- Job: close the top of a benchtop furnace and let about 40 m³/h of warm cooling air out.
- Datum: x from the centreline, y back from the furnace's front, z up from the bench.
- Front: a fixed 1 mm flange lies at z 387 to 388, from y 65 to 76, over x ±145. It must hold the cover down without screws.
- Rear: a flat panel's inner face stands at y 329. Two 4.2 mm tapping screws come through it at x ±100, z 395.
- Sides: the side panels' inner edges stand at x ±153.5, with their tops at z 405. The cover should lie flush with them.
- Two wall ends prop it from below at z 404, near y 85.
- A door rises past the front and reaches back to y 56.
- It comes off for service from above. The casing beneath is hot.
- 1,500 a year.

The cover has to hook at the front, screw at the rear and breathe in between. One sheet of 1 mm stainless 304, laser-cut and bent, does all three and lies flush on the props at z 404.

The front edge turns down and then back in a 7 mm lip at z 386 to 387. It slides under the fixed flange and overlaps it by 4 mm. The rear edge turns down 18 mm and carries two 3.2 mm pilot holes for the tapping screws. Short 8 mm flanges stiffen the sides and leave 0.5 mm to each side panel.

The air leaves through 26 slots of 35 x 4 mm: a row of ten at front and rear, and three at each side. Together they open about 3,550 mm², so 40 m³/h passes at roughly 3 m/s. The middle stays plain.

CAD program (CadQuery, mm):

```python
"""Top cover."""

import cadquery as cq

DEPTH = 330
HEIGHT = 405
SHEET = 1
POST_X = 153.5
HEM = 18
BAY_X = POST_X - 0.5  # half width of the cover, 0.5 short of each side panel
REAR_Y = DEPTH - SHEET
COVER_Y, HOOK_Z = 62, 387
VENT, VENT_PITCH, VENT_COUNT = (35, 4), 28, 10
VENT_ROWS = [88 + 54.5 * k for k in range(5)]
PILOT = 3.2
WALL_X = 146
SIDES = (-1, 1)

REAR_SCREWS = [(s * 100, 395) for s in SIDES]

bend, lip = 2 * SHEET, HOOK_Z - SHEET

# Top with the rear hem and the front hook
cover = (
    cq.Workplane("YZ", origin=(-WALL_X + 1, 0, 0))
    .moveTo(REAR_Y, HEIGHT - HEM)
    .lineTo(REAR_Y, HEIGHT - bend)
    .tangentArcPoint((REAR_Y - bend, HEIGHT), relative=False)
    .lineTo(COVER_Y + bend, HEIGHT)
    .tangentArcPoint((COVER_Y, HEIGHT - bend), relative=False)
    .lineTo(COVER_Y, lip + bend)
    .tangentArcPoint((COVER_Y + bend, lip), relative=False)
    .lineTo(COVER_Y + 7, lip)
    .lineTo(COVER_Y + 7, HOOK_Z)
    .lineTo(COVER_Y + bend, HOOK_Z)
    .tangentArcPoint((COVER_Y + SHEET, lip + bend), relative=False)
    .lineTo(COVER_Y + SHEET, HEIGHT - bend)
    .tangentArcPoint((COVER_Y + bend, HEIGHT - SHEET), relative=False)
    .lineTo(REAR_Y - bend, HEIGHT - SHEET)
    .tangentArcPoint((REAR_Y - SHEET, HEIGHT - bend), relative=False)
    .lineTo(REAR_Y - SHEET, HEIGHT - HEM)
    .close()
    .extrude(2 * (WALL_X - 1))
)

# Top with the side flanges
sides = (
    cq.Workplane("XZ", origin=(0, REAR_Y - bend, 0))
    .moveTo(BAY_X, HEIGHT - 8)
    .lineTo(BAY_X, HEIGHT - bend)
    .tangentArcPoint((BAY_X - bend, HEIGHT), relative=False)
    .lineTo(-BAY_X + bend, HEIGHT)
    .tangentArcPoint((-BAY_X, HEIGHT - bend), relative=False)
    .lineTo(-BAY_X, HEIGHT - 8)
    .lineTo(-BAY_X + SHEET, HEIGHT - 8)
    .lineTo(-BAY_X + SHEET, HEIGHT - bend)
    .tangentArcPoint((-BAY_X + bend, HEIGHT - SHEET), relative=False)
    .lineTo(BAY_X - bend, HEIGHT - SHEET)
    .tangentArcPoint((BAY_X - SHEET, HEIGHT - bend), relative=False)
    .lineTo(BAY_X - SHEET, HEIGHT - 8)
    .close()
    .extrude(REAR_Y - COVER_Y - 2 * bend)
)

# Full vent rows at the front and rear, single slots at the ends of the others
columns = [VENT_PITCH * (k - (VENT_COUNT - 1) / 2) for k in range(VENT_COUNT)]
places = [(x, y) for y in (VENT_ROWS[0], VENT_ROWS[-1]) for x in columns]
places += [(x, y) for y in VENT_ROWS[1:-1] for x in (columns[0], columns[-1])]
vents = (
    cq.Workplane("XY", origin=(0, 0, HEIGHT))
    .pushPoints(places)
    .slot2D(*VENT, angle=90)
    .extrude(-SHEET)
)

pilots = (
    cq.Workplane("XZ", origin=(0, DEPTH, 0))
    .pushPoints(REAR_SCREWS)
    .circle(PILOT / 2)
    .extrude(5)
)

result = cover.union(sides).cut(vents).cut(pilots)
```
